Needed: the hold-down across two batteries in a field rover, which also carries two electronic units. Two a year.

Datum: the middle between the batteries; x across, y along.

1. It is pulled down by two M6 rods at x = 0, y = ±40, onto stops that end 6 mm above the batteries' tops.
2. It presses on foam pads, 36 x 90 mm, centred at x = ±38. On a bump each battery may push up with its own weight, 132 N, which acts at its middle, x = ±98.
3. Room: a wall at x = -155, a cable duct at x = 125. The batteries' lifting straps stand up at y = ±64 and must stay free.
4. A network switch and a satellite receiver stand on top, each 70 x 76 mm, with two M4 screws 88 mm apart along y. Their sockets face each other and need room for plugs.
5. The units' screws must go in from above, with no nut to hold.

Both rods lie on the middle line, so the clamp is a beam that overhangs to each side. 132 N at 98 mm is 12.9 N m at the rods. A flat 2 mm strip would see 189 MPa there, about its yield point, and be limp. With both long edges bent up to 12 mm the section modulus rises to about 160 mm³, the stress falls to 81 MPa, and it is over twenty times as stiff. The lips point up, away from the batteries.

Pads at x = ±38 do not hold the batteries level. They lie 60 mm inboard of the batteries' middles, so on such a bump a battery tips up outside them and would strike M4 x 8 unit screws, whose ends are only 2 mm above it. The pads must therefore move before the clamp is fitted: their designer is asked to centre them at x = ±98 and cut them to 30 x 70 mm, from a firm closed-cell foam, as 132 N on 2100 mm² is 0.063 MPa. There they stay 2 mm inside the plate's right end and 5 mm clear of the nuts, and press on the straps only where these lie flat. The plate suits them as it is, since the sum above takes the load at 98 mm.

The units' screws are M4 x 6. Through 2 mm of foot, 2 mm of plate and 2 mm of nut they end flush with the nuts, 4 mm above the batteries.

It is 116 mm wide, 6 mm clear of the straps on each side. The room across is lopsided, so the plate is too: 260 mm long, centred at x = -15, it keeps 10 mm from both wall and duct. The units go to the ends, at x = -105 and 77, which leaves 112 mm between them for plugs.

The sheet is 5052, laser-cut with its holes and bent twice. The four unit holes are 5.4 mm, for press-in M4 nuts.

The part in FreeCAD (millimetres):

```python
"""Battery clamp."""

import FreeCAD as App
import Part
from FreeCAD import Vector

SIDES = (-1, 1)
CLEAR = {3: 3.4, 4: 4.5, 5: 5.5, 6: 6.6}  # clearance holes, ISO 273
CLINCH_HOLE = 5.4  # press-in M4 nuts, for screws no longer than M4 x 6
THIN, THIN_R = 2, 2
CLAMP_X = -15
CLAMP_W = 260
CLAMP_L = 116
LIP = 12
PILLAR_Y = 40
SWITCH_FEET = [(0, s * 44) for s in SIDES]
RECEIVER_FEET = SWITCH_FEET
CLAMP_UNITS = {"Network switch": ((-105, 0), SWITCH_FEET), "Receiver": ((77, 0), RECEIVER_FEET)}


def rounded_block(width, z, radius):
    """A block along the clamp, with its two long bottom edges rounded."""
    block = Part.makeBox(CLAMP_W, width, LIP, Vector(-CLAMP_W / 2, -width / 2, z))
    edges = [e for e in block.Edges
             if abs(e.CenterOfMass.z - z) < 1e-6 and abs(e.CenterOfMass.x) < 1e-6]
    return block.makeFillet(radius, edges)


def feet_of(units):
    return [(x + u, y + v) for (x, y), feet in units.values() for u, v in feet]


def clamp_holes():
    """From the clamp's middle."""
    holes = [(CLEAR[6], (0, s * PILLAR_Y)) for s in SIDES] + [(CLINCH_HOLE, at) for at in feet_of(CLAMP_UNITS)]
    return [(d, (x - CLAMP_X, y)) for d, (x, y) in holes]


clamp = rounded_block(CLAMP_L, 0, THIN_R + THIN)
clamp = clamp.cut(rounded_block(CLAMP_L - 2 * THIN, THIN, THIN_R))
for d, (x, y) in clamp_holes():
    clamp = clamp.cut(Part.makeCylinder(d / 2, THIN + 2, Vector(x, y, -1)))

result = clamp
Part.show(result)
```
